Middle housing of a three-pole, 400 V, 25 A contactor. It holds the fixed contacts and stops the moving carrier.

- Datum: centre of the lower joint, z up.
- Below: M4 screws go down at (±38.5, ±25.5). Two magnet retainers push up on the joint face at (±33.4, 0), 60 N each.
- Live coil bars, 1.5 mm thick, lie on the joint between y ±21.9 and ±42, inside x ±24, then lean out and down.
- Carrier: 59 × 12 mm crossed by 15.4 × 55.4 mm. Its top rests at z 23 with 6 N and moves down 6 mm. Three posts, 13.2 × 9.6 mm, rise from it at x 0 and ±22.
- Six contacts, 10 × 2 mm, undersides at z 33, from y ±9.5 to ±44.2. M4 threads at y ±28.5; M5 terminal screws at y ±38.7 reach 7 mm below, through threaded collars 7 mm across that stand 2 mm below the contacts.
- Arc cover: seats at z 37, with its 66.4 × 65 mm body reaching down between the seats to z 32.2; M4 threads at (±38, 0); tongues 2.6 mm wide and 2.3 mm deep, at x ±11.
- 50,000 a year.

The piece separates three phases close to arcs and holds eight threads, so it is phenolic, compression moulded over eight M4 inserts, with 1° draft.

- A deck at z 23 to 32 stops the carrier. With the contact beds 1 mm higher, the contacts' 7.5 mm inserts end 2.5 mm above the deck's underside.
- Three openings of 13.6 × 10 mm pass the posts with 0.2 mm a side at their lower edge.
- Low ribs stand 0.2 mm beside each contact, so it can't turn on its single fixing screw.
- Ribs, 5.6 mm wide at the joint and 4.4 mm under the contacts, carry the terminal ends out to y 43.9. Wells 8 mm deep clear the M5 screws.
- Grooves at x ±11 take the cover's tongues and lengthen the surface path between phases.
- The side chambers rise to z 37 as seats for the cover. The 7 mm flange takes the four screws.
- Recesses in the joint face clear the coil bars, and upright guards stand between them and the housing screws.

The part in build123d (millimetres):

```python
"""Body."""

from math import radians, tan
from build123d import *

DRAFT = 1
UP = (Align.CENTER, Align.CENTER, Align.MIN)
DOWN = (Align.CENTER, Align.CENTER, Align.MAX)
CUT = Mode.SUBTRACT
SIDES = (-1, 1)
INSERT_D, INSERT_L = {2.5: 3.8, 3: 4.6, 4: 6}, 7.5  # DIN 16903, closed
FLANGE_X = 44.5
BASE_H = 53
WING_Y, TOWER_X, TOWER_Y = 31.3, 34.7, 34
ROOM_X = 31
ROOM_Y = 28.5
BODY_SCREW_X, BODY_SCREW_Y = 38.5, 25.5
PITCH = 22
POLES = (-PITCH, 0, PITCH)
BODY_H, BODY_FLANGE, DECK = 32, 7, 9
CHAMBER_Y, CHAMBER_H, PEDESTAL_Y = 20.7, 37, 44.5
COVER_SCREW_X = 38
ARC_ROOM_Y = 22.5
TONGUE_Y = 30.5
TONGUE_H = 2.3
RIM_GAP = 0.2
CONTACT_W = 10
CONTACT_T = 2
MAIN_SCREW_Y = 38.7
TIP_Y = 14
FIXING_Y = 28.5
BED_H = 1
POST_X, POST_Y = 6.6, 4.8
PLATE_T = 1.5
KNEE_X = 24.2
BAR_Y, BAR_SCREW = (28.2, 31.4), (20.2, 25.2)


def pm(half, middle=0):
    return middle - half, middle + half


def lean(height):
    return height * tan(radians(DRAFT))


def drafted(outline, span, axis="z", mode=Mode.ADD, draft=DRAFT):
    """Extrudes an outline along an axis from span[0] to span[1], narrowing by the draft."""
    plane, way = {"x": (Plane.YZ, 1), "y": (Plane.XZ, -1), "z": (Plane.XY, 1)}[axis]
    start, end = (way * s for s in span)
    face = outline.faces()[0]
    solid = Solid.extrude_taper(face, (0, 0, abs(end - start)), draft) if draft else Solid.extrude(face, (0, 0, abs(end - start)))
    return add(plane * Pos(0, 0, start) * (solid if end > start else solid.mirror(Plane.XY)), mode=mode)


def block(x, y, z, axis="z", r=0, mode=Mode.ADD, draft=DRAFT):
    """A drafted block between limits; it is widest at the first limit on its axis."""
    span, u, v = {"x": (x, y, z), "y": (y, x, z), "z": (z, x, y)}[axis]
    return prism([(u[0], v[0]), (u[1], v[0]), (u[1], v[1]), (u[0], v[1])], span, axis, r, mode, draft)


def prism(points, span, axis="z", r=0, mode=Mode.ADD, draft=DRAFT):
    anticlockwise = sum(a[0] * b[1] - a[1] * b[0] for a, b in zip(points, points[1:] + points[:1])) > 0
    with BuildSketch() as outline:
        Polygon(*(points if anticlockwise else points[::-1]), align=None)
        if r:
            fillet(outline.vertices(), r)
    return drafted(outline.sketch, span, axis, mode, draft)


def boss(at, d, span, axis="z", mode=Mode.ADD, draft=DRAFT):
    with BuildSketch() as outline:
        with Locations(at):
            Circle(d / 2)
    return drafted(outline.sketch, span, axis, mode, draft)


BODY_X, BODY_Y = TOWER_X - lean(BASE_H), TOWER_Y - lean(BASE_H)
COVER_X, COVER_Y = BODY_X - lean(BODY_H), BODY_Y - lean(BODY_H)


def bar_rooms(mode):
    with PolarLocations(0, 2):
        block(pm(KNEE_X), (ROOM_Y - 2, BAR_Y[1] + 0.3), (0, PLATE_T + 0.2), mode=mode)
        for s in SIDES:
            block((s * (BAR_SCREW[0] - 3.8), s * (KNEE_X + 1)), (ROOM_Y - 2, PEDESTAL_Y + 1), (0, PLATE_T + 0.2), mode=mode)


def make_ring(outside, inside, height):
    with BuildPart() as ring:
        Cylinder(outside / 2, height, align=UP)
        Cylinder(inside / 2, height, align=UP, mode=CUT)
    return ring.part


def insert_room(d):
    with BuildPart() as room:
        Cylinder(INSERT_D[d] / 2, INSERT_L, align=DOWN)
        with Locations((0, 0, -4.5)):
            add(make_ring(INSERT_D[d], INSERT_D[d] - 0.6, 1.5), mode=CUT)
    return room.part


MAINS = [(x, s) for s in SIDES for x in POLES]  # load side, then line side
BODY_INSERTS = [Pos(x, s * FIXING_Y, BODY_H + BED_H) for x, s in MAINS] + [Pos(s * COVER_SCREW_X, 0, CHAMBER_H) for s in SIDES]

wing_x, bed = FLANGE_X - lean(BASE_H), BODY_H + BED_H
with BuildPart() as body:
    block(pm(wing_x), pm(WING_Y - lean(BASE_H)), (0, BODY_FLANGE), r=4)
    block(pm(BODY_X), pm(BODY_Y), (0, BODY_H), r=3)
    block(pm(wing_x), pm(CHAMBER_Y), (0, CHAMBER_H))
    block(pm(COVER_X + 0.4), pm(BODY_Y), (CHAMBER_H, BODY_H), mode=CUT)
    with PolarLocations(0, 2):
        block(pm(39.5), (BODY_Y - 2.8, BODY_Y), (0, BODY_FLANGE - 1), r=1.3)  # guards between screws and coil terminals
    block(pm(ROOM_X), pm(ROOM_Y), (0, BODY_H - DECK), r=2, mode=CUT)
    with PolarLocations(0, 2):
        block((35, 41), pm(CHAMBER_Y - 3), (0, CHAMBER_H - DECK), r=1.5, mode=CUT)
        for x in POLES:
            block(pm(2.8, x), (BODY_Y - 2, PEDESTAL_Y), (0, bed))
            block(pm(CONTACT_W / 2 + 0.4, x), (TIP_Y - 5, COVER_Y), (BODY_H, bed))
            block(pm(CONTACT_W / 2, x), pm(2.9, MAIN_SCREW_Y), (bed, bed - 8), mode=CUT)
            block(pm(CONTACT_W / 2, x), pm(3.8, MAIN_SCREW_Y), (bed, bed - CONTACT_T - 0.3), mode=CUT)  # room for the collar
            for s in SIDES:  # ribs that keep the fixed contact straight
                block(pm(0.9, x + s * (CONTACT_W / 2 + 1.1)), (TIP_Y - 5, ARC_ROOM_Y - 1), (BODY_H, bed + 1.5))
        block(pm(1.6, PITCH / 2), pm(TONGUE_Y + 0.3), (BODY_H, BODY_H - TONGUE_H - RIM_GAP), mode=CUT)  # groove between phases
    bar_rooms(CUT)
    for x in POLES:
        block(pm(POST_X + 0.2, x), pm(POST_Y + 0.2), (BODY_H - DECK, BODY_H), mode=CUT)
    with GridLocations(2 * BODY_SCREW_X, 2 * BODY_SCREW_Y, 2, 2):
        boss((0, 0), 4.6, (BODY_FLANGE, 0), mode=CUT)
    with Locations(*BODY_INSERTS):
        add(insert_room(4), mode=CUT)

result = body.part
```
